- Carries a rotary table and its motor on a machine plate. Plate face z = 0, table axis at the origin, y toward the motor.
- Plate: takes the frame's 85 mm square, and is open where the motor passes; four M6 on a 70 square; 5 mm pins, in H7 holes, at (39, −29), (−39, 29).
- Bearing inner ring: 44 bore, seated at z 14, skirt 48 across down to z 10; six M3 on a 38.5 circle from 30°, driven from the plate side. Hose bore 33.
- Gear, 72.4 across, turns at z 6 to 14; inside 67 across its underside is at z 10.
- Lip seal 82 × 5, flush at z 22.
- Motor: 42 square at (0, 38), mounted on z 0 from the plate side, M3 on a 31 square. Its centring ring, 24 × 3, sits at (0.1, 38); its 5.1 pinion reaches z 14.5.
- Home sensor: M2.5 at (±7, 51).
- Loads: 500 N, 10 N m tilt, 150 N on the motor at z −76.5.
- 5,000 a year.

The shape is a flange, a round wall and a motor lug in one, and 5,000 a year pay for a die, so I cast it in A380 and machine only the seats, the plate side and the holes.

The flange is 9 mm thick. The wall rises to z 22 round the seal, with four 6 mm radius scallops for the M6 heads. The square's sides cut the wall flat, which leaves about 1.1 mm beside the seal near the top.

Inside, a spigot carries the bearing ring. The floor drops from 8.5 to 5 mm under the gear's rim. The race screws' heads sit in 3.5 mm deep notches that open into the bore without narrowing it. A 7 mm pocket lets the pinion through to the gear.

The lug has M3 threads 6.8 mm deep, and pockets that even out its walls. The plate side is relieved by 1 mm except at the rim, the centre, the lug, the screws and the pins, so the frame stands on faces cut together.

The model, in FreeCAD:

```python
"""Frame."""

import FreeCAD as App
import Part
from FreeCAD import Vector
from math import atan2, cos, degrees, radians, sin, tan

STOCK = 0.5  # left on castings for the cutter
DRAFT = 1
CORE_DRAFT = 3
CAST_FILLET = 1
LEAD_IN = 0.3  # also the break on the frame's open cut edges, which isn't drawn
PLAY = 0.04
PITCH = {2: 0.4, 2.5: 0.45, 3: 0.5, 4: 0.7}
CLEAR = {2: 2.3, 2.5: 2.8, 3: 3.4, 6: 6.6}
DRILL_POINT = 140
FRAME, FRAME_CORNER, FLANGE, BORE = 85, 7.5, 9, 33
MOUNT_SQUARE = 70  # four M6 to the machine plate
PIN, FRAME_PINS = 5, [(39, -29), (-39, 29)]  # H7 dowel holes
WALL_R, WALL_STEP, RIM_R, WALL_TOP, SCALLOP_R = 45.5, 17, 44.7, 22, 6
NOSE_WIDTH, NOSE_HEIGHT, LUG_ROOT_R = 14, 3, 3
SENSOR_HOLES = [(-7, 51), (7, 51)]  # M2.5 for a home sensor
RELIEF, RELIEF_DEPTH, FACE_R, PAD_R, PIN_PAD_R = 77, 1, 33.3, 9.5, 6.5
STEP_R, STEP_TOP, CHANNEL_R, CHANNEL_FLOOR = 30.5, 8.5, 37.3, 5
RACE_SPIGOT, RACE_SEAT = 44, 14
RACE_SCREW_R, RACE_SCREWS, RACE_SCREW_START, RACE_SCREW_SEAT, RACE_SCREW_NOTCH = 19.25, 6, 30, 3.5, 6.5
PINION_POCKET, PILOT_DEPTH = 7, 3.2
ECCENTRIC_D = 24
ECCENTRIC_THROW = 0.1
LUG_THREAD, LUG_POCKET, LUG_POCKET_DEPTH, LUG_POCKETS = 6.8, 4.5, 4, [((-16, 39.5), (-16, 47)), ((16, 39.5), (16, 47)), ((-9, 55.8), (9, 55.8))]
TABLE_FOOT = 10
SEAL_D = 82
MODULE = 0.4
PINION_TEETH = 10
GEAR_TEETH = 180
CENTRES = MODULE * (PINION_TEETH + GEAR_TEETH) / 2
MOTOR = 42
MOTOR_CHAMFER = 4
TIE_SQUARE = 31

ORIGIN, X_AXIS, Z_AXIS = Vector(0, 0, 0), Vector(1, 0, 0), Vector(0, 0, 1)


def polar(r, angle, about=(0, 0)):
    return about[0] + r * cos(radians(angle)), about[1] + r * sin(radians(angle))


def circle_of(r, count, start=0):
    return [polar(r, start + 360 * k / count) for k in range(count)]


def square_of(side):
    return [(x * side / 2, y * side / 2) for x, y in ((1, 1), (-1, -1), (-1, 1), (1, -1))]


def lean(height, angle):
    return height * tan(radians(angle))


def drill_depth(d, thread):
    return thread + 1.5 * PITCH[d] + 0.05


MOUNT_HOLES, TIES = square_of(MOUNT_SQUARE), square_of(TIE_SQUARE)
LUG_HOLES = [(x, CENTRES + y) for x, y in TIES]  # two screws hold the motor, on one diagonal or the other, as its leads are to point
RACE_HOLES = circle_of(RACE_SCREW_R, RACE_SCREWS, RACE_SCREW_START)
MOTOR_SEAT = (ECCENTRIC_THROW, CENTRES)  # the motor's centring ring is eccentric, to set the gear mesh, and is drawn in the middle of its range


def on_top(shape, z, points=((0, 0),)):
    """Copies on a face that looks toward +z."""
    return [shape.translated(Vector(x, y, z)) for x, y in points]


def from_below(shape, z, points=((0, 0),)):
    """Copies on a face that looks toward -z."""
    return on_top(shape.rotated(ORIGIN, X_AXIS, 180), z, points)


def quarter_turns(shape):
    """Four copies round the z axis."""
    return [shape.rotated(ORIGIN, Z_AXIS, 90 * k) for k in range(4)]


def arc(centre, r, start, end, z):
    """Three points of an arc at height z."""
    return [Vector(*polar(r, angle, centre), z) for angle in (start, (start + end) / 2, end)]


def outline(corners):
    """Closed wire through the corners, each a single point or the three points of an arc."""
    edges = []
    for corner, following in zip(corners, corners[1:] + corners[:1]):
        if len(corner) == 3:
            edges.append(Part.Arc(*corner).toShape())
        edges.append(Part.LineSegment(corner[-1], following[0]).toShape())
    return Part.Wire(edges)


def slot(start, end, width, z):
    """Outline of a slot between two centres."""
    angle = degrees(atan2(end[1] - start[1], end[0] - start[0]))
    return outline([arc(end, width / 2, angle - 90, angle + 90, z), arc(start, width / 2, angle + 90, angle + 270, z)])


def rounded(before, point, after, radius):
    """Three points of the arc that rounds a corner."""
    u, v = (before - point).normalize(), (after - point).normalize()
    half = u.getAngle(v) / 2
    reach = radius / tan(half)
    return [point + u * reach, point + (u + v).normalize() * (radius / sin(half) - radius), point + v * reach]


def section(points, radius=0, corners=()):
    """Half section (r, z) of a round piece or cut, with the listed corners rounded."""
    p = [Vector(r, 0, z) for r, z in points]
    return Part.Face(outline([rounded(p[k - 1], p[k], p[(k + 1) % len(p)], radius) if k in corners else [p[k]] for k in range(len(p))]))


def turned(points, radius=0, corners=()):
    """A half section (r, z) turned about the z axis."""
    return section(points, radius, corners).revolve(ORIGIN, Z_AXIS, 360)


def tapped(d, thread):
    """A blind metric thread at its major diameter, with the rest of its tap hole."""
    core, depth = (d - PITCH[d]) / 2, drill_depth(d, thread)
    return turned([(0, 0), (d / 2, 0), (d / 2, -thread), (core, -thread), (core, -depth), (0, -depth - lean(core, 90 - DRILL_POINT / 2))])


def seat(d, depth):
    """A flat-bottomed bore with a lead-in at its mouth."""
    return turned([(0, 0), (d / 2 + LEAD_IN, 0), (d / 2, -LEAD_IN), (d / 2, -depth), (0, -depth)])


def cored(d, depth, draft=CORE_DRAFT, radius=0):
    """A hole as a core pin leaves it: d at the mouth, narrower further in."""
    return turned([(0, 0), (d / 2, 0), (d / 2 - lean(depth, draft), -depth), (0, -depth)], radius, (2,) if radius else ())


def frame_plan(z):
    """Outline of the square flange with the motor lug at height z, drafted from the cast face."""
    half, side, end = FRAME / 2, MOTOR / 2, CENTRES + MOTOR / 2
    inset = lean(z + STOCK, DRAFT)
    mitre = lean(inset, 22.5)
    centre = half - FRAME_CORNER
    right = [
        arc((centre, -centre), FRAME_CORNER - inset, -90, 0, z),
        arc((centre, centre), FRAME_CORNER - inset, 0, 90, z),
        arc((side + LUG_ROOT_R, half + LUG_ROOT_R), LUG_ROOT_R + inset, 270, 180, z),
        [Vector(side - inset, end - MOTOR_CHAMFER - mitre, z)],
        [Vector(side - MOTOR_CHAMFER - mitre, end - inset, z)],
        arc((NOSE_WIDTH / 2 + NOSE_HEIGHT, end), inset, 270, 225, z),
        [Vector(NOSE_WIDTH / 2 - mitre, end + NOSE_HEIGHT - inset, z)],
    ]
    left = [[Vector(-p.x, p.y, p.z) for p in reversed(corner)] for corner in reversed(right)]
    return outline(right + left)


def frame_casting():
    """The casting, with its mounting face already cut to z = 0."""
    half, end = FRAME / 2, CENTRES + MOTOR / 2
    # square flange with the motor lug, drawn up to the top of the wall
    part = Part.makeLoft([frame_plan(0), frame_plan(WALL_TOP)], True, True)
    # round gear wall in two steps, flat toward the lug at the top, with room for the four screw heads
    part = part.cut(turned([(WALL_R, FLANGE), (FRAME, FLANGE), (FRAME, WALL_TOP), (RIM_R - lean(WALL_TOP - WALL_STEP, DRAFT), WALL_TOP),
                            (RIM_R, WALL_STEP), (WALL_R - lean(WALL_STEP - FLANGE, DRAFT), WALL_STEP)], CAST_FILLET / 2, (0, 4)))
    flat = [(half, WALL_STEP), (end, WALL_STEP), (end, WALL_TOP), (half - lean(WALL_TOP - WALL_STEP, DRAFT), WALL_TOP)]
    part = part.cut(Part.Face(outline([[Vector(-half, y, z)] for y, z in flat])).extrude(Vector(2 * half, 0, 0)))
    scallop = on_top(cored(2 * SCALLOP_R, WALL_TOP - FLANGE, DRAFT), WALL_TOP, MOUNT_HOLES[:1])[0]
    part = part.cut(quarter_turns(scallop))
    # gear chamber round the spigot of the inner race, and the bore
    spigot, bore, seal, top = RACE_SPIGOT / 2 + STOCK, BORE / 2 - STOCK / 2, SEAL_D / 2 - STOCK, RACE_SEAT + STOCK
    chamber = turned([(0, -STOCK), (bore, -STOCK), (bore - lean(RACE_SEAT / 2, CORE_DRAFT), RACE_SEAT / 2), (bore, top), (spigot, top),
                      (spigot + lean(top - STEP_TOP, CORE_DRAFT), STEP_TOP), (STEP_R, STEP_TOP), (STEP_R + STOCK, CHANNEL_FLOOR), (CHANNEL_R, CHANNEL_FLOOR),
                      (CHANNEL_R + lean(WALL_STEP - CHANNEL_FLOOR, CORE_DRAFT), WALL_STEP + STOCK), (seal, WALL_STEP + STOCK),
                      (seal + lean(WALL_TOP - WALL_STEP, CORE_DRAFT), WALL_TOP), (0, WALL_TOP)], CAST_FILLET, (5, 7, 8, 10))
    part = part.cut(chamber.rotated(ORIGIN, Z_AXIS, 90))  # seam toward the pinion pocket
    # relief in the mounting face
    depth = STOCK + RELIEF_DEPTH
    relief = Part.makeBox(RELIEF, RELIEF, depth, Vector(-RELIEF / 2, -RELIEF / 2, -STOCK))
    pads = [Part.makeCylinder(FACE_R, depth, Vector(0, 0, -STOCK)).rotated(ORIGIN, Z_AXIS, 90),
            Part.makeBox(MOTOR + 2, MOTOR, depth, Vector(-MOTOR / 2 - 1, CENTRES - MOTOR / 2, -STOCK))]
    pads += quarter_turns(Part.makeCylinder(PAD_R, depth, Vector(*MOUNT_HOLES[0], -STOCK)))
    pads += [Part.makeCylinder(PIN_PAD_R, depth, Vector(x, y, -STOCK)) for x, y in FRAME_PINS]
    for pad in pads:
        relief = relief.cut(pad)
    relief = relief.removeSplitter()
    upright = [e for e in relief.Edges if abs(e.Vertexes[0].Z - e.Vertexes[-1].Z) > depth / 2]
    part = part.cut(relief.makeFillet(CAST_FILLET, upright))
    # pockets under the motor keep the lug's walls even
    narrow = LUG_POCKET - 2 * lean(STOCK + LUG_POCKET_DEPTH, 2 * CORE_DRAFT)
    for start, stop in LUG_POCKETS:
        pocket = Part.makeLoft([slot(start, stop, LUG_POCKET, -STOCK), slot(start, stop, narrow, LUG_POCKET_DEPTH)], True, True)
        part = part.cut(pocket.makeFillet(CAST_FILLET, [e for e in pocket.Edges if e.CenterOfMass.z > LUG_POCKET_DEPTH - 0.01]))
    part = part.cut(from_below(cored(ECCENTRIC_D - STOCK, PILOT_DEPTH, 2 * CORE_DRAFT, CAST_FILLET), -STOCK, [MOTOR_SEAT]))
    part = part.cut(from_below(cored(CLEAR[6] - STOCK, FLANGE + STOCK), -STOCK, MOUNT_HOLES))
    return part


part = frame_casting()
# seats of the inner race and the seal, and the bore
spigot, foot = (RACE_SPIGOT - PLAY) / 2, TABLE_FOOT
part = part.cut(turned([(spigot, foot - STOCK / 2), (STEP_R, foot - STOCK / 2), (STEP_R, WALL_STEP), (0, WALL_STEP), (0, 0), (BORE / 2, 0), (BORE / 2, RACE_SEAT),
                        (spigot - LEAD_IN, RACE_SEAT), (spigot, RACE_SEAT - LEAD_IN)]))
part = part.cut(on_top(seat(SEAL_D, WALL_TOP - WALL_STEP), WALL_TOP))
# screws of the inner race, their heads in notches of the bore
for inner, outer in zip(circle_of(RACE_SCREW_R - RACE_SCREW_NOTCH, RACE_SCREWS, RACE_SCREW_START), RACE_HOLES):
    part = part.cut(Part.Face(slot(inner, outer, RACE_SCREW_NOTCH, 0)).extrude(Vector(0, 0, RACE_SCREW_SEAT)))
# motor seat
part = part.cut(from_below(seat(ECCENTRIC_D, PILOT_DEPTH), 0, [MOTOR_SEAT]))
part = part.cut(Part.makeCylinder(PINION_POCKET / 2, WALL_STEP + LEAD_IN, Vector(0, CENTRES, 0)))
part = part.cut(from_below(tapped(3, LUG_THREAD), 0, LUG_HOLES))
for points, d in ((RACE_HOLES, CLEAR[3]), (MOUNT_HOLES, CLEAR[6]), (FRAME_PINS, PIN), (SENSOR_HOLES, 2.5)):
    part = part.cut(on_top(Part.makeCylinder(d / 2, WALL_TOP), 0, points))

result = part.removeSplitter()
Part.show(result)
```
